Link the shank tube to a foot that comes off by hand. Origin: ankle axis in the leg's plane; X forward, Y up, Z outward.

- Tube: 36 × 21 inside, centred at X 39, its end at Y 111. An M6 screw enters from each side at X 47, Y 128.
- The foot's socket: 22 fore and aft, centred on X 0, and 10 thick; floor at Y 24, jaws up to Y 51; its outer wall, 16 wide, goes on up to Y 76. From behind, at Y 38, comes a clamping cone with a 4 mm dog, 3 long. At Y 42 a 3.5 mm sprung ball presses from outside.
- Two spring cartridges, 13 across, stand at X ±18, Z 15, up to Y 90.
- An 11 mm cable plug lies flat on the inner side and parts at X 16, Y 67. Its glued clip, 13.4 wide and 10 long, is centred at X 20, Y 76 and leans forward 23° from upright.

Loads: 900 N upward through the ankle axis at heel strike, and 16 N·m sideways at the jaws once a step. Mud. 120 a year.

The tube stands 39 mm ahead of the ankle, so the part is a crank: 900 N × 39 mm puts 35 N·m into the tube's end. I mill it from 7075-T6 plate.

The tang fills the socket at 22 × 10 mm. Sideways it is weakest through the ball's 3 mm hole: (22 − 3) × 10²/6 = 317 mm³, so 16 N·m is 51 MPa. The hole's rim takes about 2.3 times that, some 120 MPa, from nothing to full at every step. That is a swing of 60 MPa each way, and 7075-T6 bears about 160 MPa each way for 5 × 10⁸ cycles. A 4.2 mm hole in its rear edge takes the dog, and the cone seats on the hole's rim. A 3 mm cross hole catches the ball.

The neck runs forward and up, still 10 mm thick, which leaves 3.5 mm to the spring cartridges and a flat side for the plug. Only at Y 95, above the cartridges, does it thicken to 20.7 mm. There it enters the tube by 35 mm with 0.15 mm of play a side, and one M6 thread through it takes both screws. A 15 × 30 mm window lightens this end; the flutes on the neck are shallow. The 7 mm flutes start at X 28, Y 83: from X 26, Y 81 the inner one would run 1.7 mm under the plug's clip. Now it stays 0.9 mm clear, and the whole clip sticks on the flat.

The part in build123d (millimetres):

```python
"""Shank crank."""

import math
from build123d import *

KNEE = (36, 554)
ANKLE = (29, 84)
SLIDE_PLAY = 0.15
TUBE_WALL = 2
SHANK_TUBE = (40, 25)
CRANK_SCREW = (40, -342)
CRANK = [(-11, 24, 5), (11, 24, 5), (11, 56, 4), (35, 56, 4), (35, 73, 8), (67, 105, 2), (56.85, 107, 3.5), (56.85, 146, 2), (21.15, 146, 2), (21.15, 104, 6), (-11, 79, 8)]
CRANK_WINDOW, CRANK_LINE = (25, 40, 112, 142, 5), [(35, 78), (47, 90)]
CRANK_FLUTE, TANG_T, TANG_Y, TANG_W = [(28, 83), (33, 88)], 10, 95, 22  # the flute starts clear of the plug's clip
STUD_Y = 38
DETENT_Y = 42
DETENT_D = 3
STUD_DOG = (4, 3)
DOG_HOLE = 4.2
ALONG_X = Plane.YZ
ALONG_Z = Plane.XY
FAR = 400


def polar(r, angle, about=(0, 0)):
    return about[0] + r * math.cos(math.radians(angle)), about[1] + r * math.sin(math.radians(angle))


def moved(spots, by=(0, 0), turn=0):
    return [polar(math.hypot(x, y), math.degrees(math.atan2(y, x)) + turn, by) for x, y in spots]


def rounded_edges(corners, closed):
    """Lines and tangent arcs through corners (x, y) or (x, y, radius)."""
    at, runs = [Vector(*c[:2]) for c in corners], []
    for k, c in enumerate(corners):
        if len(c) < 3 or c[2] <= 0:
            runs.append([at[k]])
            continue
        a, b = (at[k - 1] - at[k]).normalized(), (at[(k + 1) % len(at)] - at[k]).normalized()
        half = math.acos(a.dot(b)) / 2
        runs.append([at[k] + a * (c[2] / math.tan(half)), at[k] + (a + b).normalized() * (c[2] / math.sin(half) - c[2]), at[k] + b * (c[2] / math.tan(half))])
    edges = []
    for run, following in zip(runs, runs[1:] + runs[:1] * closed):
        if len(run) == 3:
            edges.append(Edge.make_three_point_arc(*run))
        if (following[0] - run[-1]).length > 1e-5:
            edges.append(Edge.make_line(run[-1], following[0]))
    return edges


def offset_corners(corners, by, closed=True):
    """The same corners, moved to the left of their run."""
    at, out = [Vector(*c[:2]) for c in corners], []
    for k, c in enumerate(corners):
        a, b = (at[k] - at[k - 1]).normalized(), (at[(k + 1) % len(at)] - at[k]).normalized()
        if not closed:
            a, b = (b if k == 0 else a), (a if k == len(at) - 1 else b)
        p = at[k] + Vector(-a.Y - b.Y, a.X + b.X) * (by / (1 + a.dot(b)))
        out.append((p.X, p.Y, c[2] - by * math.copysign(1, a.cross(b).Z) if any(c[2:]) else 0))
    return out


def sketch(edges):
    face = Face(Wire(edges))
    return Sketch([face if face.normal_at().Z > 0 else -face])


def outline(corners, inset=0):
    return sketch(rounded_edges(offset_corners(corners, inset) if inset else corners, True))


def rect(x0, x1, y0, y1, r=0):
    return outline([(x0, y0, r), (x1, y0, r), (x1, y1, r), (x0, y1, r)])


def disc(d, at=(0, 0)):
    return sketch([Edge.make_circle(d / 2, Plane((*at, 0)))])


def slot(a, b, w):
    turn = math.degrees(math.atan2(b[1] - a[1], b[0] - a[0]))
    ends = [[Vector(*polar(w / 2, turn + start + k * 90, c)) for k in range(3)] for c, start in ((b, -90), (a, 90))]
    return sketch([Edge.make_three_point_arc(*ends[0]), Edge.make_line(ends[0][2], ends[1][0]), Edge.make_three_point_arc(*ends[1]), Edge.make_line(ends[1][2], ends[0][0])])


def pad(shape, start, end, on=ALONG_Z, mode=Mode.ADD):
    """Extrudes a sketch between two levels."""
    return extrude(on.offset(start) * shape, amount=abs(end - start), dir=on.z_dir * math.copysign(1, end - start), mode=mode)


def pocket(shape, start, end, on=ALONG_Z):
    pad(shape, start, end, on, Mode.SUBTRACT)


def discs(spots, d):
    return Sketch([disc(d, at).face() for at in spots])


def holes(spots, d, start=-FAR, end=FAR, on=ALONG_Z):
    pocket(discs(spots, d), start, end, on)


half = SHANK_TUBE[1] / 2 - TUBE_WALL - SLIDE_PLAY
with BuildPart() as p:
    pad(outline(CRANK), -half, half)
    for s in (-1, 1):
        pocket(rect(-FAR, FAR, -FAR, TANG_Y), s * TANG_T / 2, s * FAR)
        pocket(slot(*CRANK_FLUTE, 7), s * (TANG_T / 2 - 1.5), s * FAR)
        pocket(slot(*CRANK_LINE, 3.2), s * (TANG_T / 2 - 0.5), s * FAR)
    pocket(rect(*CRANK_WINDOW), -FAR, FAR)
    holes([(STUD_Y, 0)], DOG_HOLE, -FAR, STUD_DOG[1] + 2 - TANG_W / 2, ALONG_X)
    holes([(0, DETENT_Y)], DETENT_D)
    holes(moved([CRANK_SCREW], (KNEE[0] - ANKLE[0], KNEE[1] - ANKLE[1])), 6)

result = p.part
```
